A battery box slides under a chassis beam, and a fork truck may lift it too early. The cells' posts must not take that knock. Two supports per box, one at each end, shall take it and also carry the insulating lid. We need 48 a year.

Datum: the box's rim, with distances from the box's middle. The rim is a folded steel lip. Its inner edge is 299 mm out with a bend of 10.8 mm outer radius, and it is flat from there to 380 mm. The posts end 34.6 mm above the rim, and the chassis beam begins at 51 mm. The lid is a 4 mm sheet that ends 330 mm out. Between its skirts there are 293 mm, and its M5 x 12 screws, with heads 2.75 mm high, are 200 mm apart, 317 mm out.

The truck can push up with 10 kN on both supports together, against a beam 63.5 mm wide. Acid mist is present.

The support must be higher than the posts and, with the lid on it, lower than the beam. Flat bar 38.1 mm high, standing on edge, does both: 3.5 mm above the posts, and with the lid on 9 mm below the beam, or 6 mm at the lid's screw heads.

The stock is 12.7 mm thick. Centred 317 mm out, it starts 310.6 mm from the middle, just past the lip's bend, so it stands on the flat and can be welded along both sides. It stays inside the lid's edge.

At 280 mm long it fits between the lid's skirts with 6.5 mm at each end. Two M5 threads, 12 mm deep, take the lid's screws, which reach in 8 mm.

The knock is 5 kN a bar over 12.7 x 63.5 mm, or 6 MPa, where the beam meets the lid's sheet. A screw head under the beam takes it alone: 5 kN over the M5 screw's 14.2 mm2 is 350 MPa, where class 8.8 yields at 640, and over some 100 mm2 of thread in the bar it is 50 MPa of shear, where S235 yields at 136. So S235 is ample, though the head may be bruised. It is sawn, tapped and painted with the box against the acid.

CAD program (build123d, mm):

```python
"""Lid bar. z = 0 is the box's rim; x runs along the bar from its own middle, which is 317 mm out from the box's."""

from build123d import *

PITCH = {3: 0.5, 5: 0.8, 6: 1, 8: 1.25, 10: 1.5, 12: 1.75, 16: 2, 20: 2.5, 24: 3}
SIDES = (-1, 1)
LID_BAR = (280, 12.7, 38.1)
LID_SCREW_PITCH = 200
LID_THREAD = 12


def section(points):
    """Half the section of a round piece, through (diameter, z)."""
    return Face(Wire.make_polygon([(d / 2, 0, z) for d, z in points]))


def blind_thread(size, depth):
    """A tapped hole down from each place, with the drill's run-out and point."""
    core, floor = size - PITCH[size], depth + 3 * PITCH[size]
    shape = section([(0, 0), (size, 0), (size, -depth), (core, -depth), (core, -floor), (0, -floor - 0.3 * core)])
    add(Solid.revolve(shape, 360, Axis.Z), mode=Mode.SUBTRACT)


def block(length, width, low, high, mode=Mode.ADD):
    with Locations((0, 0, low)):
        Box(length, width, high - low, align=(Align.CENTER, Align.CENTER, Align.MIN), mode=mode)


LID_BAR_HOLES = [(s * LID_SCREW_PITCH / 2, 0, LID_BAR[2]) for s in SIDES]

with BuildPart() as piece:
    block(*LID_BAR[:2], 0, LID_BAR[2])
    with Locations(*LID_BAR_HOLES):
        blind_thread(5, LID_THREAD)

result = piece.part
```
